We need 30 small cranks a year for the tail tilt of a survey drone. The crank sits on a servo's toothed output (25 teeth, 5.9 mm, 3.5 mm long, M3 thread in its end) and moves a link that turns a second crank of 8.5 mm radius through the same angle. It swings 45° to each side of straight down. An M3 x 6 screw with a 6.9 mm flange holds it against the output's 7.5 mm shoulder. The servo can reach 2.2 N m, which at the ends of travel means 366 N in the link. The link turns on a 4 mm shoulder screw with a 3 mm long M3 thread. The servo's face lies 1 mm behind the crank, and the boom's curved floor at least 13 mm below the servo's axis. The boom is open to snow at its end.

Equal angles need equal cranks, so the link's screw sits at 8.5 mm. The usual moulded servo arm would hold neither the M3 thread nor 366 N for long. I mill this one from 7075-T6 and broach the spline.

It is 4 mm thick. That takes the whole 3 mm thread of the link's screw, and it stands 0.5 mm proud of the servo's spline, so the end screw's flange clamps the crank and not the shaft's end. An ordinary M3 button head is 5.7 mm wide and would catch only the tips of the teeth.

In plan it tapers from a hub about 12 mm wide at the spline to a round end at 11.8 mm, which clears the boom's floor by more than 1 mm when it points down. Beside the spline the arm is about 10 mm wide. At 45° the link pulls with 259 N across it and as much along it, which gives 1.4 N m there and roughly 27 MPa in the crank's own plane. The link's middle lies 1.25 mm in front of the crank, so 3.25 mm from the middle of its thickness. That bends the arm sideways and twists it, with 0.84 N m each: 31 MPa more, so roughly 58 MPa in all, and about 20 MPa in shear. 7075-T6 yields at about 500 MPa. About 2 mm of metal is left round the M3 thread. Anodising keeps off corrosion from wet snow.

CAD program (FreeCAD, mm):

```python
"""Servo crank."""

import math
import FreeCAD as App
import Part
from FreeCAD import Vector

SPLINE_D = 5.9
SPLINE_ROOT = 5.4
SPLINE_TEETH = 25
CRANK_R = 8.5
CRANK_T = 4


def sin(degrees):
    return math.sin(math.radians(degrees))


def cos(degrees):
    return math.cos(math.radians(degrees))


def prism(corners, z0, z1):
    """Extrude a closed outline of corners (x, y) or (x, y, radius), rounding those with a radius."""
    points = [Vector(c[0], c[1], z0) for c in corners]
    solid = Part.Face(Part.makePolygon(points + points[:1])).extrude(Vector(0, 0, z1 - z0))
    for corner in corners:
        if len(corner) > 2:
            x, y, r = corner
            middle = Vector(x, y, (z0 + z1) / 2)
            edges = [e for e in solid.Edges if (e.CenterOfMass - middle).Length < 1e-4]
            solid = solid.makeFillet(r, edges)
    return solid


CRANK_OUTLINE = [(-6.5, -7.6, 5.5), (CRANK_R + 3.3, -2.8, 2.6), (CRANK_R + 3.3, 2.8, 2.6), (-6.5, 7.6, 5.5)]


def spline():
    return [(d / 2 * cos(a), d / 2 * sin(a)) for k in range(SPLINE_TEETH) for d, a in ((SPLINE_D, 360 / SPLINE_TEETH * k), (SPLINE_ROOT, 360 / SPLINE_TEETH * (k + 0.5)))]


crank = prism(CRANK_OUTLINE, 0, CRANK_T)
crank = crank.cut(prism(spline(), 0, CRANK_T))
crank = crank.cut(Part.makeCylinder(3 / 2, CRANK_T, Vector(CRANK_R, 0, 0)))  # M3

result = crank
Part.show(result)
```
